- Anchors a seaplane drone's tail boom to the pylon head in front of it, and fairs the one into the other. The same part serves both sides.
- Datum: boom axis, at the head's rear face.
- Boom: 26 mm carbon tube, fixed in this part for good. It runs on 80 mm into a socket in the head, which takes its bending.
- Head: rear face 36 mm wide, its top 36 mm above the axis and its flat bottom 22.9 mm below. Above the boom it has a slot 10.5 mm wide and 14 mm high, from 15.25 to 29.25 mm up and 74.25 mm deep.
- An M4 bolt crosses that slot 66 mm ahead of the datum and 23 mm up. Taking it out must free the tail.
- Loads: 40 N pull in a hard landing, 2 N m twist from the fin.
- Salt water, outdoors.
- 40 a year.

Drilling the boom for a cross bolt would weaken it just where it bends, so the bolt holds this part, and this part is glued to the boom. It is printed in PA12, since a tapering fairing with a tongue on its front suits no bar or sheet.

The tongue is 10 mm wide and 13.5 mm high, with 0.25 mm play in the head's slot. At 23 mm from the axis, 2 N m of twist is 87 N. It acts along the bolt, so the slot's sides take it. The bolt bears only the 40 N pull on 4 x 10 mm: 1 MPa.

The outside tapers over 195 mm, from 36 x 62 mm at the head to 30 x 30 mm. The rear 95 mm is solid round the boom and gives nearly 7,800 mm² of glue area. Ahead of that it is hollow with a 1.6 mm wall, closed by 8 mm at the front face.

Underneath, the part as drawn does not fair into the head: its front face reaches 26 mm below the axis, 3.1 mm lower than the head, and that step faces the wind. Its underside must be cut flat at 22.9 mm below the axis, and the hollow's floor at 21.3 mm, which keeps the 1.6 mm wall.

The model, in FreeCAD:

```python
"""Boom root. y runs aft and z up; the brief's datum lies at x = 0, y = 1020, z = 451."""

import FreeCAD as App
import Part
from FreeCAD import Vector

BOND = 0.1
HEAD_WALL = 1.6
HEAD_END = 1020
BOOM_Z = 451
BOOM_D = 26
BOOM_BOLT = (954, 474)
BOOM_ROOT = [  # y, half width, bottom, top, fullness (0.55 is round)
    (800, 15, 456, 493, 0.9), (870, 18, 420, 495, 0.9), (950, 18, 420, 492, 0.9), (1020, 18, 425, 487, 0.9), (1090, 17, 425, 478, 0.85), (1130, 16, 425, 472, 0.8),
    (1160, 15.5, 434, 469, 0.68), (1215, 15, 436, 466, 0.55)]


def row_at(rows, s):
    """A table's other columns at s, on curves that pass through its rows and never overshoot them."""
    rates = [[(v - u) / (b[0] - a[0]) for u, v in zip(a, b)] for a, b in zip(rows, rows[1:])]
    slopes = [rates[0], *([2 * p * q / (p + q) if p * q > 0 else 0 for p, q in zip(a, b)] for a, b in zip(rates, rates[1:])), rates[-1]]
    k = min(max(sum(r[0] <= s for r in rows) - 1, 0), len(rows) - 2)
    h = rows[k + 1][0] - rows[k][0]
    t = (s - rows[k][0]) / h
    return [(1 + 2 * t) * (1 - t) ** 2 * a + t * (1 - t) ** 2 * h * p + t * t * (3 - 2 * t) * b + t * t * (t - 1) * h * q
            for a, b, p, q in zip(rows[k], rows[k + 1], slopes[k], slopes[k + 1])][1:]


def spread(a, b, count):
    return [a + (b - a) * k / (count - 1) for k in range(count)]


def outline(runs):
    """A closed outline through runs of Bezier points."""
    edges = []
    for run in runs:
        curve = Part.BezierCurve()
        curve.setPoles(run)
        edges.append(curve.toShape())
    return Part.Wire(edges)


def boom_root_body(y0, y1, depth):
    def section(y):
        half, bottom, top, full = row_at(BOOM_ROOT, y)
        half, middle, high = half - depth, (bottom + top) / 2, (top - bottom) / 2 - depth

        def quarter(side, k):
            return [Vector(side * x, y, middle + k * z) for x, z in ((0, high), (full * half, high), (half, full * high), (half, 0))]

        return outline([quarter(1, -1), quarter(1, 1)[::-1], quarter(-1, 1), quarter(-1, -1)[::-1]])
    return Part.makeLoft([section(y) for y in spread(y0, y1, 20)], True, False, False, 8)


def tongue():
    """The boom root's tongue, which the cross bolt holds in the head."""
    y, z = BOOM_BOLT
    return Part.makeBox(10, HEAD_END + 1 - (y - 8), 13.5, Vector(-5, y - 8, z - 7.5))


start, end = HEAD_END + 0.2, BOOM_ROOT[-1][0]
root = boom_root_body(start, end, 0)
root = root.cut(boom_root_body(start + 8, end - 95, HEAD_WALL))
root = root.fuse(tongue())
root = root.cut(Part.makeCylinder(BOOM_D / 2 + BOND, end - start + 2, Vector(0, start - 1, BOOM_Z), Vector(0, 1, 0)))
root = root.cut(Part.makeCylinder(2.15, 20, Vector(-10, *BOOM_BOLT), Vector(1, 0, 0)))

result = root
Part.show(result)
```
